- Hangs a stepper motor under the steel deck of a syringe pump, and holds the optical sensor that watches its shaft.
- Datum: x from the motor's mounting face toward its shaft end, y from the shaft, z down from the deck's underside, in mm.
- Motor: 42.3 square, shaft level at z 31.5, M3 threads on a 31 square, centring boss 22 x 2. It must move 4.5 up to fit the belt, and 1 down to tension it.
- Two 4.2 screws pass up through the deck, into a plastic block on top of it, at x 10, y -17 and x 39, y 11.
- The belt rises through the deck in a 21 x 25 opening centred on x 18, y 4.
- A lug is welded under the deck at x 34.2 to 49.7, y -21 to -11.
- Sensor: seat at y -25.2, centre x 23.4, z 31.5. Its 13 x 6.5 fork points at the shaft; two M3 screws sit 21 apart along x.
- The belt pulls up with 90 N, preload included, at x 12.5.
- Indoors, 10 to 40 °C; 3,000 a year.

Deck, motor and sensor need three faces at right angles to one another. One blank gives all three: a foot under the deck, a plate for the motor, and a tab bent off the plate's edge for the sensor. It is laser-cut from 2 mm DC01, bent twice and zinc-plated.

The motor's four screws run in upright slots 3.4 mm wide, and its boss in one of 22.5 mm. All allow 5.5 mm of travel, so the same slots serve to fit the belt and to tension it.

The belt pulls 11.5 mm from the plate's middle. Across the large slot 21.5 mm of plate remains, and bending there is 90 x 11.5 / (21.5 x 2² / 6) = 72 MPa, which the steel carries even without the motor's help.

The foot repeats the deck's 21 x 25 mm opening for the belt. One corner is cut off by 25 mm, and so passes the deck's lug with 2 mm to spare. The tab has a 13.4 x 7 mm window for the fork, and two tapped M3 holes; four turns of thread are enough for so light a sensor.

The part in CadQuery (millimetres):

```python
"""Motor bracket: a foot under the deck, a slotted plate for the motor, and a tab for the sensor. The brief's datum lies at x 58, y 47, z 80.8 here, and z points up"""

import cadquery as cq

DECK_Z = 82
SHEET = 1.2
BEND_R = 1.2
M3_CLEAR = 3.4
M4_CLEAR = 4.5
AXIS_Y = 21
HOLDER_X = 55
HOLDER_SCREWS = [(13, 9), (42, 37), (42, -26)]
PLATE_T = 2
MOTOR_X = 58
MOTOR_Y = 47
MOTOR_Z = 49.3
MOTOR_PCD = 31
MOTOR_SLOT = (-1, 4.5)  # lowered, the motor tensions the belt; raised, it lets the belt over its pulley's flange
BELT_WINDOW, BELT_WINDOW_AT = (21, 25), (76, 51)  # through it the belt is fitted from below, and the set screw of the pulley above the deck is reached
BRACKET_Y = (25, 69)
BRACKET_END = 103
TAB_H = 18
DISC_X = 81.4
SENSOR_EARS = 21


def angle(plane, leg_u, leg_v, t):
    """The section of a sheet that is bent into an L, its outer corner at the origin."""
    r = BEND_R + t
    return (
        cq.Workplane(plane)
        .moveTo(leg_u, 0)
        .lineTo(r, 0)
        .tangentArcPoint((0, r), relative=False)
        .lineTo(0, leg_v)
        .lineTo(t, leg_v)
        .lineTo(t, r)
        .tangentArcPoint((r, t), relative=False)
        .lineTo(leg_u, t)
        .close()
    )


DECK_SCREWS = [(HOLDER_X + x, AXIS_Y + y) for x, y in HOLDER_SCREWS]

top, (y0, y1), bend = DECK_Z - SHEET, BRACKET_Y, BEND_R + PLATE_T
slot = MOTOR_SLOT[1] - MOTOR_SLOT[0]

bracket = (
    angle(
        cq.Plane((MOTOR_X, y0, top), (1, 0, 0), (0, 1, 0)),
        BRACKET_END - MOTOR_X,
        top - MOTOR_Z + 23,
        PLATE_T,
    )
    .extrude(y1 - y0)
    .faces(">X")
    .edges("|Z")
    .edges("<Y")
    .chamfer(25)
)
tab = angle(
    cq.Plane((MOTOR_X, y0 - bend, MOTOR_Z), (1, 0, 0), (0, 0, 1)),
    DISC_X + 15 - MOTOR_X,
    bend + 1,
    PLATE_T,
).extrude(TAB_H / 2, both=True)

deck_holes = (
    cq.Workplane("XY", origin=(0, 0, top))
    .pushPoints(DECK_SCREWS[:2])
    .circle(M4_CLEAR / 2)
    .extrude(-PLATE_T)
)
belt_window = (
    cq.Workplane("XY", origin=(*BELT_WINDOW_AT, top))
    .rect(*BELT_WINDOW)
    .extrude(-PLATE_T)
    .edges("|Z")
    .fillet(2)
)
motor_slots = (
    cq.Workplane("YZ", origin=(MOTOR_X, MOTOR_Y, MOTOR_Z + sum(MOTOR_SLOT) / 2))
    .slot2D(slot + 22.5, 22.5, 90)
    .rarray(MOTOR_PCD, MOTOR_PCD, 2, 2)
    .slot2D(slot + M3_CLEAR, M3_CLEAR, 90)
    .extrude(PLATE_T)
)
sensor_holes = (
    cq.Workplane("XZ", origin=(DISC_X, y0 - bend, MOTOR_Z))
    .rect(13.4, 7)
    .extrude(-PLATE_T)
    .pushPoints([(-SENSOR_EARS / 2, 0), (SENSOR_EARS / 2, 0)])
    .circle(1.5)  # M3
    .extrude(-PLATE_T)
)

result = (
    bracket.union(tab)
    .cut(deck_holes)
    .cut(belt_window)
    .cut(motor_slots)
    .cut(sensor_holes)
)
```
